Four hinged flaps close the back of a pool cleaner's suction space, and prop the body when its drive tips it rearward. Design one flap. Datum: its hinge axis, 13.5 mm above the pool floor.

- Hinge pin: 4 mm, fixed in two bracket ears 36.6 mm apart. The ears are 4.5 mm thick, and reach 4.3 mm behind the axis and 4.1 mm below it.
- The bracket's underside lies 5 mm above the axis, from 7.5 mm ahead to 2 mm behind. From there it slopes up to 20 mm above at 17.5 mm behind. The flap may stop against it.
- Flaps sit side by side, 50 mm apart.
- It runs on two rollers, 14 mm in diameter and 9.1 mm long, pressed on the ends of a 4 mm pin 45 mm long that turns in the flap. Their holes are blind, and the rollers stand 31.3 mm apart.
- The rollers touch the floor at least 40 mm behind the hinge, can rise 7 mm to a firm stop, and can drop 20 mm.
- At the upper stop: 15 N upward at the rollers.
- Chlorinated water, sand; 80,000 a year.

I mould it in PP, which is tough and takes up almost no water. It is drawn along the hinge from a parting in the middle, so both pin bores and the whole profile come without side slides.

The roller axle sits 46 mm behind the hinge and 6.5 mm below it. A swing of 10° up then raises the rollers 8.1 mm, and 35° down drops them 25 mm. A fin under the bracket's slope makes the upper stop, and a tail under its flat lip the lower one. At the upper stop the fin takes 15 x 46 / 15.7 = 44 N. Its tip of 3 x 2.2 mm lies at 44° to the slope there, so one 3 mm edge takes it all. At PP's yield of about 30 MPa that edge flattens to a strip 44 / (3 x 30) = 0.5 mm wide, and sinks by less than 0.2 mm. Cut parallel to the slope, the tip would carry the load at about 7 MPa.

The panel is 49.4 mm wide, which leaves 0.6 mm to the next flap. Its end curls over the rollers with 0.5 to 0.6 mm of clearance, and its lower edge lies 2 mm off the floor at rest, and at least 0.8 mm at the upper stop. Between the rollers a barrel carries their pin, in bores that start at 4.25 mm.

CAD program (build123d, mm):

```python
"""Rear skirt, as the flap is called here. Origin on its hinge; the rear is -y, and up is +z. It trails on rollers, 46 behind the hinge; lifted to its stop, it props the body against the drive's reaction and the hose's pull."""

import math
from build123d import *

WALL = 2.5
DRAFT = 0.6
PIN_4_FREE = 4.25
SKIRT_PITCH = 50
SKIRT_HINGE = (20, -22.5)                           # ahead of and below the edge of the rail under the cleaner's floor that holds the bracket
ROLLER_D = 14
ROLLER_REACH, ROLLER_DROP = (22, 46), 6.5           # behind and below the hinge; the first reach is that of the cleaner's front skirts, another part
SKIRT_SWING = ((-15, 20), (-35, 10))                # degrees that a skirt falls to follow the floor, and lifts to its stop; the second pair is this one's


def tan(degrees):
    return math.tan(math.radians(degrees))


def polar(r, degrees, *mark):
    return (r * math.cos(math.radians(degrees)), r * math.sin(math.radians(degrees)), *mark)


def spun(point, degrees):
    v = Vector(*point[:2]).rotate(Axis.Z, degrees)
    return (v.X, v.Y, *point[2:])


def edges_through(points):
    """A closed chain of lines; a point marked "arc" is the middle of an arc between its neighbours."""
    edges, count = [], len(points)
    for k, point in enumerate(points):
        after = points[(k + 1) % count]
        if len(point) == 2:
            edges.append(Edge.make_line(point, after) if len(after) == 2 else Edge.make_three_point_arc(point, after[:2], points[(k + 2) % count]))
    return edges


def anticlockwise(points):
    return sum(a[0] * b[1] - a[1] * b[0] for a, b in zip(points, points[1:] + points[:1])) > 0


def inset(points, by):
    """The same outline, moved inward."""
    edges, way, moved = edges_through(points), by if anticlockwise(points) else -by, []
    left = lambda edge, at: Vector(0, 0, 1).cross(edge % at)
    for before, edge in zip(edges[-1:] + edges, edges):
        a, b = left(before, 1), left(edge, 0)
        corner = edge @ 0 + (a + b) * way / (1 + a.dot(b))
        moved.append((corner.X, corner.Y))
        if edge.geom_type == GeomType.CIRCLE:
            middle = edge @ 0.5 + left(edge, 0.5) * way
            moved.append((middle.X, middle.Y, "arc"))
    return moved


def sketch(points, plane=Plane.XY, at=0):
    return plane.offset(at) * Face(Wire(edges_through(points)))


def tapered(plane, *levels):
    """A ruled solid through (outline, height) levels; a polygon's sides are true planes."""
    if any("arc" in point for point in levels[0][0]):
        return Solid.make_loft([sketch(points, plane, at).outer_wire() for points, at in levels], ruled=True)
    rings = [[plane.from_local_coords((*point, at)) for point in points] for points, at in levels]
    sides = [[a[k - 1], a[k], b[k], b[k - 1]] for a, b in zip(rings, rings[1:]) for k in range(len(a))]
    return Solid(Shell([Face(Wire.make_polygon(corners)) for corners in (rings[0], rings[-1], *sides)]))


def both_ways(points, half, plane=Plane.YZ, draft=DRAFT):
    """An extrusion to both sides of a parting plane, with draft each way."""
    far = inset(points, half * tan(draft))
    return tapered(plane, (far, -half), (points, 0), (far, half))


def turned(points):
    """A solid of revolution about z, from its (radius, z) outline."""
    return Solid.revolve(sketch(points, Plane.XZ), 360, Axis.Z)


def peg(d, start, end, at=(0, 0), draft=DRAFT, plane=Plane.XY):
    far = d / 2 - abs(end - start) * tan(draft)
    return plane.location * Pos(*at) * turned([(0, start), (d / 2, start), (far, end), (0, end)])


def pair(shape):
    return [shape, shape.mirror(Plane.YZ)]


def apron():
    """The underside of a skirt bracket, from its rail down to the lip over the skirt's knuckle."""
    rail, top = -SKIRT_HINGE[0], -SKIRT_HINGE[1]
    return [(rail + 2.5, top - WALL), (-2, 5), (7.5, 5)]


def skirt_knuckle(drop, lift, fin_foot):
    """The skirts' hinge barrel. Its tail meets the bracket's lip when the skirt hangs, its fin the apron when the skirt is lifted."""
    knee, corner, _ = apron()
    y, z, lip = (knee[0] + corner[0]) / 2, (knee[1] + corner[1]) / 2 - 0.05, corner[1] - 0.05
    end = spun((7, lip), drop)
    tail = [spun((3.4, 1.6), drop), (end[0], end[1] - 2.2), end, spun((4.6, lip), drop), spun((1.9, 3.4), drop)]
    fin = [(-5, -0.8), spun((y, z), lift), spun((y - 2.2, z), lift), (-17, fin_foot)]
    return [both_ways([(4.5, 0), (0, 4.5, "arc"), (-4.5, 0), (0, -4.5, "arc")], 18.1), both_ways(tail, 8), both_ways(fin, 1.5)]


def skirt_bore(at=(0, 0)):
    return pair(peg(PIN_4_FREE, 0, 30, at, -DRAFT, Plane.YZ))


y, z = -ROLLER_REACH[1], -ROLLER_DROP
inner, outer = ROLLER_D / 2 + 0.35, ROLLER_D / 2 + 2.65
about = lambda r, degrees, *mark: (y + polar(r, degrees)[0], z + polar(r, degrees)[1], *mark)
with BuildPart() as skirt:
    add(both_ways([(-6.3, 0.6), (y + outer, z - 1.6), about(outer, 0), about(outer, 60, "arc"), about(outer, 125), about(inner, 125), about(inner, 60, "arc"), about(inner, 0),
                   (y + inner, z - 5), (-6.3, -2.8)], SKIRT_PITCH / 2 - 0.3))
    add([*skirt_knuckle(*SKIRT_SWING[1], -4.2), both_ways([(-3, 1.4), (-7, 0.3), (-7, -2.9), (-3, -1.9)], 17.8)])
    add(both_ways([about(4.2, 105), about(4.2, 200, "arc"), about(4.2, 270), (y + inner + 1, z - 4.2), (y + inner + 1, z - 1.9), about(4.2, -27), about(4.2, 20, "arc"),
                   about(4.2, 75), (y + 1.1, z + 8.5), (y - 1.1, z + 8.5)], 15.4))
    add(skirt_bore() + skirt_bore((y, z)), mode=Mode.SUBTRACT)

result = skirt.part
```
